- Carries a feeder unit's whole switch drive, built on the bench and fitted as one.
- Datum: F forward from the back's rear face, U up from the unit's bottom, R right of centre; mm.
- Back: front face F 1.9; 5.5 holes at R 160, U 170 and 256, for M5 clinch studs pressed into 5.0 holes in the bracket.
- Side flange: inner face R 161.1; 5.5 holes at F 171, U 200 and 320.
- Handle housing: R 142, on a 1.52 escutcheon that seats at F 188; M5 screws at U 194 and 312. A link and a bolt pass rearwards between them.
- Pins, 5.5 tails, shoulders at R 143.7 (F/U): bail pivot 51.7/205.5, guides 51.7/259.5 and 34.5/171.6, catch 114.7/294.5, bolt 117.5/274.
- The link runs just right of R 143.7, from the housing to below the pivot.
- Two 10 x 25 springs, centred on R 143.5, push catch and bolt.
- Loads: pivot 2.6 kN if forced; housing 16 N·m.
- 3,000 yearly.

The drive's five fixed pins should sit in one sheet, so that their distances come from one cutting. I laser-cut the bracket from 3.04 mm mild steel, bend it four times and zinc plate it.

The middle is an upright web with its left face at R 143.7, holding the five pins. A foot bends right onto the back. In front, the web steps out at 45 degrees to the side flange, then turns left as the plate for the housing. The drive is thus tied to both back and side.

The link moves in the web's own plane, so the web is cut away in an arch over it. The springs also cut that plane. They stand in 13 mm wide windows, each with a tongue that enters the coil.

The side holes are slots, 1.5 mm longer each way fore and aft, because bends more than 150 mm apart won't match the saddle exactly.

At the pivot, 2.6 kN on 5.5 x 3.04 mm is 156 MPa, below the steel's 235; how far the web bends is to be tested.

CAD program (CadQuery, mm):

```python
"""Bracket. X is the brief's R, Y is minus F (forward is -Y) and Z is U."""

import cadquery as cq
from math import cos, radians, sin, tan

GA11 = 3.04
GA14 = 1.9
GA16 = 1.52
M5 = 5
M5_CLEAR = 5.5
WIDTH = 346
STEP, FRONT = 10, 188
SIDE_X = WIDTH / 2
FLANGE_X = SIDE_X - STEP
BREAKER_Z = 203.5
TOGGLE_PIVOT = 49
TOGGLE_RISE = 2
BARRIER_T = 0.8
BREAKER_Y = -GA14 - BARRIER_T
HANDLE_X, SHAFT_Z = 142, 276
SHAFT_H = 38
HOUSING_SCREWS = (-82, 36)
PLAY = 0.15
PIN_TAIL = 5.5
CRANK_X = HANDLE_X + GA11 / 2  # right face of crank, bail, catch and bolt
WEB_X = CRANK_X + PLAY  # left face of the link and of the bracket's web
BAIL_GUIDES = [(54, 90), (38, 243)]
LINK_SLOT, LINK_SLOT_AT = (7, 46), (GA11 + PLAY, -35)
SIDE_SCREWS = [(17 - FRONT, z) for z in (200, 320)]
FOOT_STUDS = [(SIDE_X - 13, z) for z in (170, 256)]
CATCH_ARM = 63
CATCH_RISE = 89
CATCH_BACK = 3.5
BOLT_BACK = 110
BOLT_DROP = 2
BOLT_TAIL = 10
BOLT_W = 12
BOLT_TOP = 7
BOLT_SLOT, BOLT_SLOT_AT = (GA11 + 0.8, BOLT_W + 0.4), (0, BOLT_TOP - BOLT_W / 2)
SPRING_AT = 32
SPRING_D = 10
SPRING_L = 25
TONGUE = (4, 6)


def polar(radius, angle):
    return radius * cos(radians(angle)), radius * sin(radians(angle))


def bend(sheet, corners, radius):
    """Rounds the upright edges of the sheet at the given corners."""
    edges = [sheet.edges(cq.selectors.NearestToPointSelector((x, y, high / 2))).val() for x, y in corners]
    return sheet.newObject(edges).fillet(radius)


def tongue(plane):
    """Stands in the end of a spring, whose seat is the origin."""
    return cq.Workplane(plane).rect(TONGUE[0], 2 * TONGUE[1]).extrude(SIDE_X).edges("|X").fillet(1.5)


def spring_window(plane, slack):
    """Room for a spring that stands below its seat, the origin."""
    length = SPRING_L + slack
    window = (
        cq.Workplane(plane)
        .center(0, -length / 2)
        .rect(SPRING_D + 3, length)
        .extrude(SIDE_X)
        .edges("|X")
        .fillet(1)
    )
    return window.cut(tongue(plane))


def arm(radius, angle):
    return cq.Vector(0, *polar(radius, 180 - angle))


SHAFT = cq.Vector(CRANK_X, -FRONT - GA16 - SHAFT_H, SHAFT_Z)
PIVOT = cq.Vector(SHAFT.x, BREAKER_Y - TOGGLE_PIVOT, BREAKER_Z + TOGGLE_RISE)
CATCH = PIVOT + cq.Vector(0, -CATCH_ARM, CATCH_RISE)
BOLT = SHAFT + cq.Vector(0, BOLT_BACK, -BOLT_DROP)
WEB_PINS = [PIVOT, *[PIVOT + arm(*guide) for guide in BAIL_GUIDES], CATCH, BOLT]
CATCH_SEAT = CATCH + cq.Vector(0, SPRING_AT, CATCH_BACK)
BOLT_SEAT = BOLT + cq.Vector(0, BOLT_TAIL, 0)

# Carries the whole operator, from the saddle's flange to its back
t, web, outer = GA11, WEB_X + GA11 / 2, FLANGE_X - GA14 - GA11 / 2
low, high, jog, arch, sole, ankle = 185, 331, -156, 246, 158, 268

# Corners of the bent sheet, on the inside and the outside of each bend
half, miter = t / 2, t / 2 * tan(radians(22.5))
jog_end = jog + outer - web
inside = [
    (outer - half, t - FRONT),
    (outer - half, jog - miter),
    (web + half, jog_end + miter),
    (web + half, -GA14 - t),
]
outside = [
    (outer + half, -FRONT),
    (outer + half, jog + miter),
    (web - half, jog_end - miter),
    (web - half, -GA14),
]
bracket = (
    cq.Workplane("XY")
    .polyline([
        (HANDLE_X - 14, -FRONT), outside[0], outside[1], inside[2], inside[3], (SIDE_X - 5, -GA14 - t),
        (SIDE_X - 5, -GA14), outside[3], outside[2], inside[1], inside[0], (HANDLE_X - 14, t - FRONT),
    ])
    .close()
    .extrude(high)
)
bracket = bend(bracket, inside, t)
bracket = bend(bracket, outside, 2 * t)

# arched over the link
profile = (
    cq.Workplane("YZ")
    .polyline([
        (-FRONT, low), (jog - 7, low), (jog - 7, arch), (jog + 23, arch),
        (PIVOT.y - 10, low + 5), (PIVOT.y + 4, low), (PIVOT.y + 4, sole),
        (0, sole), (0, ankle), (-16, ankle), (PIVOT.y - 14, high), (-FRONT, high),
    ])
    .close()
    .extrude(SIDE_X)
)
catch_plane = cq.Plane((0, CATCH_SEAT.y, CATCH_SEAT.z + SPRING_L), (0, 1, 0), (1, 0, 0))
bolt_plane = cq.Plane((0, BOLT_SEAT.y + SPRING_L, BOLT_SEAT.z), (0, 0, -1), (1, 0, 0))
pins = (
    cq.Workplane("YZ")
    .pushPoints([(at.y, at.z) for at in WEB_PINS])
    .circle(PIN_TAIL / 2 + 0.05)
    .extrude(SIDE_X)
)
bracket = (
    bracket.intersect(profile)
    .cut(spring_window(catch_plane, 7))
    .cut(spring_window(bolt_plane, 1))
    .cut(pins)
)

# Two screw holes and the slots of link and bolt, shared by escutcheon and bracket
housing_holes = (
    cq.Workplane("XZ", origin=(HANDLE_X, t - FRONT, SHAFT_Z))
    .pushPoints([(0, y) for y in HOUSING_SCREWS])
    .circle(M5_CLEAR / 2)
    .pushPoints([LINK_SLOT_AT])
    .slot2D(LINK_SLOT[1], LINK_SLOT[0], 90)
    .pushPoints([BOLT_SLOT_AT])
    .rect(*BOLT_SLOT)
    .extrude(t)
)
side_slots = (
    cq.Workplane("YZ", origin=(outer - t / 2, 0, 0))
    .pushPoints(SIDE_SCREWS)
    .slot2D(3 + M5_CLEAR, M5_CLEAR)
    .extrude(t)
)
foot_holes = (
    cq.Workplane("XZ", origin=(0, -GA14, 0))
    .pushPoints(FOOT_STUDS)
    .circle(M5 / 2)
    .extrude(t)
)
bracket = bracket.cut(housing_holes).cut(side_slots).cut(foot_holes)

result = bracket
```
